A hand lever opens the air valve of a small air tool by pushing this piece inward. Distances run from the valve bushing's inner end, positive toward the lever.
- Bushing: 6 mm bore, 17.1 mm long, with a 7 mm mouth at 0 that serves as the seat. Air leaves through a 4.5 mm cross hole at 6 mm; the bore is widened from 2.5 to 9.5 mm.
- Lever: pushes the outer end, which lies at 20.7 mm at rest, 2.7 mm inward. Its face tilts up to 18° from square to the axis and slides on the end.
- Return spring: 8 mm outside, 0.9 mm wire, ending at −2.5 mm at rest; 17 to 28 N.
- Behind the seat the piece moves in a 10.5 mm bore, through which the air arrives.
- Airtight when shut, and no leak toward the lever, up to 8.3 bar.
- At least 13 mm² of air passage when open. Damp, oily air.

Damp air and sliding seals call for stainless steel. I use 303, turned in one chucking so that all diameters run true.

An 8 mm head carries the spring and backs an O-ring of 1.5 mm cord in a 4.5 mm groove. The ring is 7.5 mm across and closes the 7 mm mouth. Around the head 36 mm² stays open.

Behind the ring the stem narrows to a 3 mm waist, which leaves 21 mm² in the 6 mm bore.

A second O-ring seals the shank. Its 3.5 mm groove leaves 1.25 mm for the 1.5 mm cord. Its centre moves from 13.8 to 11.1 mm, so it never reaches the widened bore.

The outer end is a half ball, because the lever's face tilts and slides on it. A 5.8 mm pilot centres the spring, whose inside is 6.2 mm.

The part in CadQuery (millimetres):

```python
"""Valve stem. From the spring: pilot, head, seat ring, the waist that passes the air, shank ring, and the tip under the lever.

z runs toward the lever from the head's face behind the seat ring. At rest this face lies at -1 mm from the bushing's inner end.
HEAD_X and PIVOT_X are distances from the tool's axis.
"""

from math import cos, radians, sin, tan
import cadquery as cq

RUNNING = 0.05  # play of the valve parts, off the shaft
VALVE_Z = 52.5
GROOVE_W = 2
SHANK_RING = 3.5
SEAT_RING = 4.5
STEM_BORE = 6
HEAD_X, HEAD_D, HEAD_T, PILOT_D, PILOT_L = 4.5, 8, 1.5, 5.8, 2.5  # stem's head and spring pilot
LIP_AT = 1.6
WAIST_D = 3
WAIST = (2.4, 12)
SHANK_RING_AT = 14.8
STEM_D = STEM_BORE - RUNNING
PIVOT_X = 16
PIVOT_Z = 40
LEVER_REST = 18
LEVER_UNDER = 6.6
STEM_PLAY = 0.6


def touching_lever(radius, z, angle):
    """x of the centre of a round at height z that touches the lever's underside."""
    return PIVOT_X + (LEVER_UNDER - radius) / cos(radians(angle)) + (z - PIVOT_Z) * tan(radians(angle))


STEM_L = touching_lever(STEM_D / 2, VALVE_Z, LEVER_REST) + STEM_D / 2 - STEM_PLAY - HEAD_X
TIP_R = STEM_D / 2
TIP_Z = STEM_L - TIP_R  # centre of the round tip

# half section, from the pilot's end up to the round tip
result = (
    cq.Workplane("XZ")
    .polyline(
        [
            (0, -HEAD_T - PILOT_L),
            (PILOT_D / 2, -HEAD_T - PILOT_L),
            (PILOT_D / 2, -HEAD_T),
            (HEAD_D / 2, -HEAD_T),
            (HEAD_D / 2, 0),
            (SEAT_RING / 2, 0),
            (SEAT_RING / 2, LIP_AT),
            (STEM_D / 2, LIP_AT),
            (STEM_D / 2, WAIST[0]),
            (WAIST_D / 2, WAIST[0]),
            (WAIST_D / 2, WAIST[1]),
            (STEM_D / 2, WAIST[1]),
            (STEM_D / 2, SHANK_RING_AT - GROOVE_W / 2),
            (SHANK_RING / 2, SHANK_RING_AT - GROOVE_W / 2),
            (SHANK_RING / 2, SHANK_RING_AT + GROOVE_W / 2),
            (STEM_D / 2, SHANK_RING_AT + GROOVE_W / 2),
            (STEM_D / 2, TIP_Z),
        ]
    )
    .threePointArc((TIP_R * cos(radians(45)), TIP_Z + TIP_R * sin(radians(45))), (0, STEM_L))
    .close()
    .revolve(360, (0, 0, 0), (0, 1, 0))
)
```
